A wheeled power station stands on a welded frame. This member runs along the bottom, once at the front and once at the back.

- It joins two corner posts, 40 mm square, with 1,420 mm between their facing sides.
- Cross members meet its inner side 280, 600 and 1,040 mm from the left end. A middle post stands on it at 600 mm and, at the front only, a short post at 715. All are 40 mm wide.
- Castor plates are welded under both ends, and forklift tines may lift it from below.
- Load: about 1.5 kN at the middle post, doubled when the station rolls over a kerb.
- Outer faces must be flush with the posts.
- Outdoor use, painted.
- Yearly need: 80.

Every post and cross member that meets this rail is 40 mm wide, so a 40 mm square tube gives flush faces and plain butt welds. It is sawn square to 1,420 mm and needs no holes.

The wall is set by bending. With 1.5 kN at 600 mm from one end, a freely supported rail sees 1,500 x 600 x 820/1,420 = 520 N m. A 4 mm wall has a section modulus of about 6,050 mm³, which gives 86 MPa, or 172 over a kerb, under the 235 MPa yield of S235. A 2 mm wall would reach about 290 there. The posts' welds stiffen the ends, which I leave as reserve.

The thicker wall also forgives the forklift's tines and the welds of the castor plates. Mild steel is enough under powder coating, and costs less than stainless where nothing is submerged.

CAD program (CadQuery, mm):

```python
"""Base rail."""

import cadquery as cq

WIDTH = 1500
TUBE = 40
TUBE_WALL = 4

RAIL_L = WIDTH - 2 * TUBE

result = (
    cq.Workplane("XY")
    .rect(TUBE, TUBE)
    .extrude(RAIL_L)
    .edges("|Z")
    .fillet(TUBE_WALL)
    .cut(
        cq.Workplane("XY")
        .rect(TUBE - 2 * TUBE_WALL, TUBE - 2 * TUBE_WALL)
        .extrude(RAIL_L)
    )
)
```
